A robot's deck joins its narrow frame to everything above. From the robot's centre, X across and Y aft in mm, 2.2 mm screws enter the frame at (±13, −78), (±19.6, 16) and (±19.6, 79.5). A block that carries the arm is screwed on from below at (±28, −30); its servo and hanger pass down through X ±18.2, Y −71.3 to −24.8. A computer stands on M2.5 standoffs at (±24.5, 6.5) and (±24.5, 64.5), and a cable clamp on two more at (±7, 76), where a 60 N pull acts 11 mm up. A lead clip is screwed on at (−33, 28.3). Three leads with 9.5 × 3.8 mm plugs rise at (−19.6, −1.2), and at (19.6, −1.2) the computer's eight-core lead, 3.2 mm thick, with a 22 × 3.8 mm plug at its lower end. A foam pad of 30 × 20 mm, glued on from below at (0, 55), holds the battery down. Tracks run 8.5 mm below, outside X ±25. Two plates a year.

Everything here lies in one plane, so a 2 mm laser-cut aluminium sheet does it. Metal also lets the standoffs be pressed in from below, which nylon wouldn't hold. Their six 4.2 mm holes are drilled to size after cutting.

The outline is 65 mm wide at the front, under the arm's block, and widens to 89 mm beneath the computer. At the rear it narrows to the frame. Flat all over, it keeps the whole 8.5 mm above the tracks.

A window of 39 × 48.5 mm passes the servo with its hanger and screw heads. The two slots for the leads are 6.6 × 11 mm, just enough for a 9.5 mm plug. The computer's 22 mm plug goes down through its slot end first: that way it measures 3.8 mm by less than 8 mm, and 2 mm stay free beside it for its cores, each under 1 mm thick. Larger openings under the computer and in both wings take out weight, while strips remain round every screw and standoff. Pressed-in standoffs of this size want about 6 mm from their centre to an edge. So the rear wing openings begin at X ±31, 6.5 mm from the computer's rear pair; at ±30, in line with the openings ahead of them, they would leave 5.5 mm. The front pair has only 4.1 mm to the leads' slots, and these can't move away, as the arm's block lies 0.7 mm from them on the other side. There a steel block that fills the slot backs its edge while the standoff is pressed in; without it the edge bulges and the standoff holds less. The clamp's standoffs sit near the frame's rear screws, so the cable's pull has a short way into the frame.

CAD program (CadQuery, mm):

```python
"""Deck plate."""

import cadquery as cq

SERVO_NOSE = 11.25
SERVO_TAIL = 35.25
CLEAR = {2: 2.4, 2.2: 2.6, 2.5: 2.9, 2.9: 3.3, 3: 3.4}
PLATE, THIN_PLATE = 2, 1.5
SPINE_HALF = 22
SPINE_END = 90.5
SPINE_FRONT = -83
BAR_X = (16, 79.5)
BAY_BACK = SPINE_HALF + THIN_PLATE
DECK_HALF = 32.5
DECK_WING = 44.5
DECK_CORNER = 18
TURN_Y = -36
DECK_FRONT_SCREWS = [(-13, -78), (13, -78)]
BLOCK_SCREWS = [(-28, -30), (28, -30)]
GAP, SLOT_Y, SLOT_R, SLOT_HALF = SPINE_HALF - 2.4, -1.2, 3.3, 2.2  # the leads rise beside the battery; their plugs pass the slots
WIRE_SLOTS = [(-GAP, SLOT_Y), (GAP, SLOT_Y)]
DECK_REAR_SCREWS = [(x, y) for x in (-GAP, GAP) for y in BAR_X]
STANDOFF_D = 4.2
COMPUTER_FRONT = 3
COMPUTER_HOLES = [(x, COMPUTER_FRONT + 3.5 + y) for x in (-24.5, 24.5) for y in (0, 58)]  # 58 x 49, M2.5
CLIP_AT = (-33, 28.3)
CLAMP_AT = (0, 76)
CLAMP_SCREW = 7


def mirrored(points):
    """The left half of an outline, and its mirror image."""
    return [*points, *[(-x, y) for x, y in reversed(points)]]


def block(x0, x1, y0, y1, radius):
    """A block as thick as the plate, with rounded upright edges."""
    return (
        cq.Workplane("XY")
        .center((x0 + x1) / 2, (y0 + y1) / 2)
        .rect(abs(x1 - x0), abs(y1 - y0))
        .extrude(PLATE)
        .edges("|Z")
        .fillet(radius)
    )


DECK_NOSE = [(DECK_HALF - DECK_CORNER, SPINE_FRONT), (DECK_HALF, SPINE_FRONT + DECK_CORNER)]
CLAMP_SCREWS = [(CLAMP_AT[0] + side * CLAMP_SCREW, CLAMP_AT[1]) for side in (-1, 1)]

plate = (
    cq.Workplane("XY")
    .polyline(mirrored([*DECK_NOSE, (DECK_HALF, -14), (DECK_WING, -1), (DECK_WING, 78), (BAY_BACK, SPINE_END)]))
    .close()
    .extrude(PLATE)
    .edges("|Z")
    .fillet(1.5)
)
plate = plate.cut(block(-19.5, 19.5, TURN_Y - SERVO_TAIL - 1, TURN_Y + SERVO_NOSE + 1, 2))  # for the turntable's servo
for side in (-1, 1):
    plate = plate.cut(block(side * 31, side * 40, 61, 74, 2))  # stays 6.5 from the middle of a pressed-in standoff
    plate = plate.cut(block(side * 30, side * 40, 14 if side > 0 else CLIP_AT[1] + 5, 55, 2))
plate = plate.cut(block(-13, 13, 8, 38, 4))  # under the computer

wire_slots = (
    cq.Workplane("XY")
    .pushPoints(WIRE_SLOTS)
    .slot2D(2 * (SLOT_HALF + SLOT_R), 2 * SLOT_R, 90)
    .extrude(PLATE)
)
screws = (
    cq.Workplane("XY")
    .pushPoints([*DECK_FRONT_SCREWS, *DECK_REAR_SCREWS, *BLOCK_SCREWS, CLIP_AT])
    .circle(CLEAR[2.2] / 2)
    .extrude(PLATE)
)
standoffs = (
    cq.Workplane("XY")
    .pushPoints(COMPUTER_HOLES + CLAMP_SCREWS)
    .circle(STANDOFF_D / 2)
    .extrude(PLATE)
)
plate = plate.cut(wire_slots)  # filled with a steel block while the standoff beside it is pressed in
plate = plate.cut(screws).cut(standoffs)

result = plate
```
